We need the rear end piece of a servo motor: it fixes the shaft endwise and carries the encoder. Measure from the housing's rear end face, rearward positive.

The housing is 155 square with a channel at each corner, bored 141. It has M5 threads 40.5 either side of each edge's middle, 66.5 from the axis, and a 4 mm dowel at (24, -72.5). The bearing is 52 x 15 with its rear face at 0. A clamp ring, 66 across, lies on its front face, with four M3 threads on a 59 circle. The encoder's face is at 9, and its coupling expands from 64.8 into a 65 bore. A sealed cover, bored 80 and 10 deep, seats at 9 on M4 screws at ±38.

A sensor lead with a 5 x 2.5 plug passes 34.6 above the axis. An M4 earth lug sits inside at (-44, 22).

Loads are 300 N radial and 360 N rearward. IP64, hot, 3,000 a year.

The encoder tolerates little end float, so the bearing's outer ring must be gripped, even when aluminium opens around it. I stop it on a shoulder with 5 mm of metal behind, which takes the 360 N. The clamp ring's recess is 0.2 deeper than the bearing's front face, so the ring bears on the bearing and never on the shield.

A356, gravity die cast, suits a thick hub in a plate 9 to 12 mm thick. Bearing seat, encoder bore and cover spigot are turned, to keep them on one axis.

The outline follows the housing, with its rear corners bevelled at 45 degrees. Counterbores 5.5 deep leave 3.5 mm under the M5 heads. The cover's M4 holes stay blind: with its point the drill goes 10.5 deep, and 1.5 mm remains, so coolant can't follow a thread inward.

A 6.5 mm hole passes the sensor's plug. Both spigots carry O-ring grooves.

CAD program (CadQuery, mm):

```python
"""Rear shield.

z counts from the motor's flange face toward the shaft end: the brief's zero, the housing's rear end face, is z = -205, and rearward is -z.
Seen from the shaft end, x runs to the right and y up.
"""

import cadquery as cq
from math import cos, hypot, radians, sin, sqrt, tan

SLIP = 0.07  # play of a spigot in its register
LEAD_IN = 0.5
PITCH = {2: 0.4, 3: 0.5, 4: 0.7, 5: 0.8, 12: 1.75}
CLEAR = {2: 2.4, 3: 3.4, 4: 4.5, 5: 5.5}
RUN_OUT = 2  # pitches drilled past a blind thread
DRILL_POINT = 140
FRAME = 155
HALF = FRAME / 2
CBORE_D = 10
REGISTER_H, REGISTER_WALL = 7, 6
DOWEL_D = 4
DOWEL_DEPTH = 7
REAR_DOWEL = (24, -72.5)
HOUSING_Z = -205  # the seam with the rear shield
FLAT_HALF, CHANNEL_FLOOR, CHANNEL_R, EDGE_R = 47, 76, 3.5, 1
REAR_BORE_D = 141
REAR_Z = -214
REAR_BEVEL_D, REAR_BEVEL = 168, 45
REAR_SCREW_AT, REAR_CBORE_DEPTH = (40.5, 66.5), 5.5
REAR_HUB_D, REAR_STOP_D, LEAD_FLOOR_Z = 80, 45, -202
ENCODER_SEAT_D, ENCODER_FLOOR_Z = 65, -210  # takes the 64.8 expanding coupling
COVER_SPIGOT_D, COVER_SPIGOT_Z = 80, -223
SENSOR_WAY_AT, SENSOR_WAY_D = (0, 34.6), 6.5  # passes the thermistor's plug
EARTH_AT = (-44, 22)
COVER_SCREW_PITCH = 76
REAR_BEARING, REAR_BEARING_Z = (25, 52, 15, 33.6), -205  # 6205, fixed
RETAINER_D = 66
RETAINER_PCD = 59
RETAINER_NIP = 0.2
RETAINER_PILOT_D, RETAINER_PILOT_H = RETAINER_D + 0.3, 2
RETAINER_Z = REAR_BEARING_Z + REAR_BEARING[2]
RETAINER_SEAT_Z = RETAINER_Z - RETAINER_NIP
REAR_HUB_Z = RETAINER_SEAT_Z + RETAINER_PILOT_H
SHIELD_RING, COVER_RING = (2, 1.55, 2.8), (1.5, 1.15, 2.2)
REAR_RING_Z = HOUSING_Z + REGISTER_H / 2
COVER_RING_Z = REAR_Z - 4


def polar(r, angle):
    return r * cos(radians(angle)), r * sin(radians(angle))


def turned_by(point, angle):
    c, s = polar(1, angle)
    return point[0] * c - point[1] * s, point[0] * s + point[1] * c


def bolt_circle(d, count, start=0):
    return [polar(d / 2, start + 360 * k / count) for k in range(count)]


def corners(w, h):
    return [(w / 2, h / 2), (-w / 2, h / 2), (-w / 2, -h / 2), (w / 2, -h / 2)]


def two_a_side(point):
    return [turned_by((side * point[0], point[1]), angle) for angle in range(0, 360, 90) for side in (1, -1)]


REAR_SCREWS = two_a_side(REAR_SCREW_AT)
RETAINER_SCREWS = bolt_circle(RETAINER_PCD, 4, 45)
COVER_SCREWS = corners(COVER_SCREW_PITCH, COVER_SCREW_PITCH)
COVER_THREAD = (4, 8.5)
EARTH_THREAD = (4, 8)


def turned(points):
    """A half section of (diameter, z) points, revolved about z."""
    return cq.Workplane("XZ").polyline([(d / 2, z) for d, z in points]).close().revolve(360, (0, 0, 0), (0, 1, 0))


def point_length(d):
    return d / 2 / tan(radians(DRILL_POINT / 2))


def blind_hole(d, depth, way=-1):
    """A drilled hole with its point, from z = 0 along way."""
    return turned([(0, 0), (d, 0), (d, way * depth), (0, way * (depth + point_length(d)))])


def core_depth(d, depth):
    return depth + RUN_OUT * PITCH[d]


def tapped_hole(d, depth, way=-1):
    """A blind thread with its core hole, from z = 0 along way."""
    core, floor = d - PITCH[d], core_depth(d, depth)
    steps = [(0, 0), (d, 0), (d, depth), (core, depth), (core, floor), (0, floor + point_length(core))]
    return turned([(across, way * z) for across, z in steps])


def ring_groove(d, z, ring):
    """An O-ring groove in a spigot of diameter d."""
    _, depth, width = ring
    return turned([(d, z - width / 2), (d, z + width / 2), (d - 2 * depth, z + width / 2), (d - 2 * depth, z - width / 2)])


def frame_corners():
    """(x, y) round the body's square, which has a channel at each corner."""
    foot = CHANNEL_FLOOR * sqrt(2) - FLAT_HALF
    quarter = [(HALF, FLAT_HALF), (foot, FLAT_HALF), (FLAT_HALF, foot), (FLAT_HALF, HALF)]
    return [turned_by(point, angle) for angle in range(0, 360, 90) for point in quarter]


def off_axis(edge):
    return hypot(edge.Center().x, edge.Center().y)


register, spigot, bore, c = REAR_BORE_D - SLIP, COVER_SPIGOT_D - SLIP, REAR_BEARING[1], LEAD_IN
register_z, hub_z, seat_z, inside = HOUSING_Z + REGISTER_H, REAR_HUB_Z, RETAINER_SEAT_Z, REAR_BORE_D - 2 * REGISTER_WALL
run = 10

shield = (
    cq.Workplane("XY", origin=(0, 0, REAR_Z))
    .polyline(frame_corners()).close()
    .extrude(HOUSING_Z - REAR_Z)
    .edges("|Z").filter(lambda e: off_axis(e) > HALF).fillet(EDGE_R)
    .edges("|Z").filter(lambda e: off_axis(e) < HALF).fillet(CHANNEL_R)
)
# bevelled corners
shield = shield.cut(turned([(REAR_BEVEL_D, REAR_Z), (REAR_BEVEL_D + 2 * run, REAR_Z),
                            (REAR_BEVEL_D + 2 * run, REAR_Z + run * tan(radians(REAR_BEVEL)))]))
# register for the housing, floor of the lead room, bearing hub and spigot for the cover
shield = shield.union(turned([(0, HOUSING_Z), (register, HOUSING_Z), (register, register_z - c), (register - 2 * c, register_z), (inside, register_z),
                              (inside, LEAD_FLOOR_Z), (REAR_HUB_D, LEAD_FLOOR_Z), (REAR_HUB_D, hub_z), (0, hub_z)]))
shield = shield.union(turned([(0, REAR_Z), (spigot, REAR_Z), (spigot, COVER_SPIGOT_Z + c), (spigot - 2 * c, COVER_SPIGOT_Z), (0, COVER_SPIGOT_Z)]))
shield = shield.cut(ring_groove(REAR_BORE_D, REAR_RING_Z, SHIELD_RING))
shield = shield.cut(ring_groove(COVER_SPIGOT_D, COVER_RING_Z, COVER_RING))
# seats of the retainer, the bearing and the encoder's coupling
shield = shield.cut(turned([(0, hub_z), (RETAINER_PILOT_D + 2 * c, hub_z), (RETAINER_PILOT_D, hub_z - c), (RETAINER_PILOT_D, seat_z),
                            (bore + 2 * c, seat_z), (bore, seat_z - c), (bore, REAR_BEARING_Z), (REAR_STOP_D, REAR_BEARING_Z),
                            (REAR_STOP_D, ENCODER_FLOOR_Z), (ENCODER_SEAT_D, ENCODER_FLOOR_Z), (ENCODER_SEAT_D, COVER_SPIGOT_Z + c),
                            (ENCODER_SEAT_D + 2 * c, COVER_SPIGOT_Z), (0, COVER_SPIGOT_Z)]))

rear_face = cq.Workplane(cq.Plane(origin=(0, 0, REAR_Z), xDir=(1, 0, 0), normal=(0, 0, -1)))
hub_face = cq.Workplane("XY", origin=(0, 0, hub_z))
shield = shield.copyWorkplane(rear_face).pushPoints(REAR_SCREWS).cboreHole(CLEAR[5], CBORE_D, REAR_CBORE_DEPTH)
shield = shield.copyWorkplane(hub_face).pushPoints(RETAINER_SCREWS).hole(CLEAR[3], hub_z - ENCODER_FLOOR_Z)
shield = shield.copyWorkplane(hub_face).pushPoints([SENSOR_WAY_AT]).hole(SENSOR_WAY_D)
for x, y in COVER_SCREWS:
    shield = shield.cut(tapped_hole(*COVER_THREAD, 1).translate((x, y, REAR_Z)))
shield = shield.cut(tapped_hole(*EARTH_THREAD).translate((*EARTH_AT, LEAD_FLOOR_Z)))
shield = shield.cut(blind_hole(DOWEL_D, DOWEL_DEPTH).translate((*REAR_DOWEL, HOUSING_Z)))

result = shield
```
